The lift column of a filling station is moved sideways by hand along a cross beam. This rail guides it. Datum: the beam's front face, at the height of the lead screw.

- Six open dry polymer liners, each 45 mm long, run on 20 mm rounds. Their centres lie 35 mm in front of the beam, 50 mm above and below the datum. The liners' mouths are 14 mm wide.
- The liners' housings reach 12 mm behind the centres.
- The lead screw's nut block travels with them between the rounds. It reaches 19 mm behind the centres, and 27 mm above and below the datum.
- End plates leave 945 mm between them.
- The beam has M6 threads in two rows, 26 mm above and below the datum, six in a row at 175 mm pitch.
- The column weighs about 690 N. It pulls the upper round away from the beam with 1600 N and presses the lower one towards it.
- Rinsed daily, so no grease.
- 40 a year.

Two separate shafts on supports would have to be set parallel on every machine. One extruded section holds both rounds at 100 mm for its whole length. At 945 mm each, a year takes 38 m of profile, and each rail then needs only sawing and twelve holes.

The rounds stand on 10 mm necks, which leave 2 mm on either side in the liners' mouths. The necks rise from a base 8 mm thick and 116 mm high. Between base and housings 15 mm stays free, but the nut block, which passes over the M6 screws, leaves only 8 mm. Button heads, 3.3 mm high, clear it by 4.7 mm.

The 1600 N pull acts 24 mm from the screws and bends the base by 38,400 N mm. Over the four upper liners' 180 mm it has 1920 mm³, which gives 20 MPa. Size is set by the liners, not by strength.

6063-T6 extrudes cleanly. Hard anodising, 30 µm thick, gives the polymer a hard surface that needs no grease and stands the rinse.

CAD program (CadQuery, mm):

```python
"""Double rail. The origin lies at mid-length, level with the datum but 35 mm in front of the beam's face; y points to the beam, z up."""

import cadquery as cq

CLEAR = {3: 3.4, 4: 4.5, 5: 5.5, 6: 6.6, 8: 9, 10: 11}
POST_Y = 420
BEAM_TUBE = (80, 200, 6)
BEAM_L = 1005
BEAM_FACE = POST_Y - BEAM_TUBE[0] / 2
SCREW_Y = 345
END_PLATE = (30, 60, 160)
CROSS_RAIL_L, CROSS_RAIL_BASE, ROUND_D, ROUND_Z, ROUND_NECK = BEAM_L - 2 * END_PLATE[0], (8, 116), 20, 50, 10
CROSS_RAIL_PITCH, CROSS_RAIL_HOLES, CROSS_RAIL_HOLE_Z = 175, 6, 26
STAND_OFF = BEAM_FACE - SCREW_Y

t, w = CROSS_RAIL_BASE
neck = STAND_OFF - t
rail = (
    cq.Workplane("YZ")
    .moveTo(STAND_OFF - t / 2, 0)
    .rect(t, w)
    .extrude(CROSS_RAIL_L / 2, both=True)
    .pushPoints([(neck / 2, -ROUND_Z), (neck / 2, ROUND_Z)])
    .rect(neck, ROUND_NECK)
    .extrude(CROSS_RAIL_L / 2, both=True)
    .pushPoints([(0, -ROUND_Z), (0, ROUND_Z)])
    .circle(ROUND_D / 2)
    .extrude(CROSS_RAIL_L / 2, both=True)
    .edges("|X")
    .fillet(1)
)

result = (
    rail.copyWorkplane(cq.Workplane("XZ", origin=(0, STAND_OFF, 0)))
    .rarray(CROSS_RAIL_PITCH, 2 * CROSS_RAIL_HOLE_Z, CROSS_RAIL_HOLES, 2)
    .circle(CLEAR[6] / 2)
    .cutBlind(t)
)
```
